A robot motor's pinion drives a wheel in an oil-filled gear case and passes 20 N m, with tooth forces of up to 3,000 N across the axis and 1,600 N along it, both ways. The wheel asks for ten teeth of normal module 1.5, 20° left-hand helix and shift +0.35; from the shaft's front end, its teeth lie 2 to 22 mm ahead, with free room beyond. The shaft, 25 mm across or more, offers a 13 mm socket 29 mm deep, flared to 14.8 mm over its first 1.6 mm, and a 4 mm cross pin 21 mm behind its end, whose hole is drilled through shaft and pinion together once they are pressed. Yearly need: 2,000.

Hard flanks over a tough core call for 16MnCr5, turned, hobbed and case-hardened.

The teeth are 23.5 mm long, which covers the wheel's 20 mm at both ends. They run right up to the shaft's end, so the hob needs a way out. It gets one because the shank, 13.025 mm, is slimmer than the 13.3 mm root circle.

The shank is 28 mm long and ground after hardening. Its 0.025 mm of interference gives about 145 MPa and a grip of about 95 N m at friction 0.1, well over 20 N m. A 4 mm cross hole takes the pin. The model shows it, but it is drilled only after pressing, so the shank is masked during carburizing and stays soft enough for the drill.

Bending is worst where the socket starts to grip, 13.6 mm behind the middle of the wheel's teeth. The force along the axis adds to it, since it acts 8 mm off the centre: (3,000 × 13.6 + 1,600 × 8) / 217 = 247 MPa at most. A 0.8 mm radius eases the step from teeth to shank, inside the socket's flare. The tips have a 0.6 mm chamfer at the free end, and a centre hole there holds that end of the piece for grinding. That hole alone can't hold the piece between centres while the shank is ground, so the shank's end has a 60° centre hole too, drilled 2 mm, 4.25 mm at its mouth and 4 mm deep in all, which stops 1 mm short of the pin's hole.

The model, in CadQuery:

```python
"""Pinion. The shaft's front end is at z = -71, and the teeth run from there toward -Z."""

from math import acos, atan, cos, degrees, pi, radians, sin, tan
import cadquery as cq

PIN_D = 4
TEETH, MODULE, SHIFT, HELIX, BACKLASH = 10, 1.5, 0.35, -20, 0.1  # helix angle
PINION_Z, SHOULDER_Z, TOOTH_CHAMFER = -94.5, -71, 0.6  # the teeth run up to the shaft's end
PITCH_D = TEETH * MODULE / cos(radians(HELIX))
TIP_D = PITCH_D + 2 * MODULE * (1 + SHIFT)
SHANK_D, SHANK_L, SHANK_R, SHANK_FIT = 13, 28, 0.8, 0.025  # the pinion's shank, pressed into the shaft and pinned
PINION_PIN_Z = -50
FRONT_CENTRE, SHANK_CENTRE = (4, 6.3, 8), (2, 4.25, 3.4)  # centre holes: drill, mouth, depth without the drill's point


def polar(r, angle):
    return (r * cos(radians(angle)), r * sin(radians(angle)))


def turned(points):
    """A round piece from its half section, corners as (diameter, z)."""
    return cq.Workplane("XZ").polyline([(d / 2, z) for d, z in points]).close().revolve(360, (0, 0), (0, 1))


def gear_flank(teeth, module, shift=0.0, helix=0.0, backlash=0.0, tip=1.0, root=1.25):
    """An involute flank of 20 degrees in the transverse section: (radius, angle from the tooth's middle), from root to tip."""
    pitch_r = teeth * module / cos(radians(helix)) / 2
    pressure = atan(tan(radians(20)) / cos(radians(helix)))
    base_r, tip_r, root_r = pitch_r * cos(pressure), pitch_r + module * (tip + shift), pitch_r - module * (root - shift)
    half = (pi / 2 + 2 * shift * tan(radians(20))) / teeth - backlash / pitch_r / 2 + tan(pressure) - pressure
    start_r = max(base_r, root_r)
    radii = [start_r + (tip_r - start_r) * k / 4 for k in range(5)]
    flank = [(r, degrees(half - tan(acos(base_r / r)) + acos(base_r / r))) for r in radii]
    return [(root_r, flank[0][1]), *flank[1:]]


def gear_outline(teeth, flank, z):
    """The first tooth is centred on +X."""
    root_r, tip_r = flank[0][0], flank[-1][0]
    sketch = cq.Workplane("XY", origin=(0, 0, z)).moveTo(*polar(root_r, -flank[0][1]))
    for a in (360 * k / teeth for k in range(teeth)):
        sketch = (
            sketch
            .spline([polar(r, a - w) for r, w in flank[1:]], includeCurrent=True)
            .threePointArc(polar(tip_r, a), polar(tip_r, a + flank[-1][1]))
            .spline([polar(r, a + w) for r, w in flank[-2::-1]], includeCurrent=True)
            .threePointArc(polar(root_r, a + 180 / teeth), polar(root_r, a + 360 / teeth - flank[0][1]))
        )
    return sketch.close()


SHANK_END = SHOULDER_Z + SHANK_L
PINION_FLANK = gear_flank(TEETH, MODULE, SHIFT, HELIX, BACKLASH)


def centre_hole(z, way, sizes):
    drill, mouth, depth = sizes
    return turned([
        (0, z + way * (depth + 0.3 * drill)),
        (drill, z + way * depth),
        (drill, z + way * (mouth - drill) / 2 / tan(radians(30))),
        (mouth, z),
        (0, z),
    ])


def make_pinion():
    """A piece of its own, so that the hob runs out freely over its shank."""
    # The flanks are crowned by 0.01, which is not drawn
    length, air = SHOULDER_Z + SHANK_R + 0.5 - PINION_Z, TIP_D + 1
    twist = degrees(2 * length * tan(radians(HELIX)) / PITCH_D)
    shank_r = (SHANK_D + SHANK_FIT) / 2

    teeth = gear_outline(TEETH, PINION_FLANK, PINION_Z).twistExtrude(length, twist)
    shank = cq.Workplane("XY", origin=(0, 0, SHOULDER_Z)).circle(SHANK_D / 2 + 0.05).extrude(SHANK_L)
    around_shank = (
        cq.Workplane("XZ")
        .moveTo(air / 2, SHOULDER_Z)
        .lineTo(shank_r + SHANK_R, SHOULDER_Z)
        .tangentArcPoint((shank_r, SHOULDER_Z + SHANK_R), relative=False)
        .lineTo(shank_r, SHANK_END - 1.5)
        .lineTo(shank_r - 0.4, SHANK_END)
        .lineTo(air / 2, SHANK_END)
        .close()
        .revolve(360, (0, 0), (0, 1))
    )
    tooth_chamfer = turned([
        (TIP_D - 2 * TOOTH_CHAMFER, PINION_Z),
        (air, PINION_Z),
        (air, PINION_Z + TOOTH_CHAMFER + 0.5),
    ])
    pin_hole = cq.Workplane("YZ", origin=(0, 0, PINION_PIN_Z)).circle(PIN_D / 2).extrude(air / 2, both=True)

    return (
        teeth.union(shank)
        .cut(around_shank)
        .cut(tooth_chamfer)
        .cut(centre_hole(PINION_Z, 1, FRONT_CENTRE))
        .cut(centre_hole(SHANK_END, -1, SHANK_CENTRE))
        .cut(pin_hole)
    )


result = make_pinion()
```
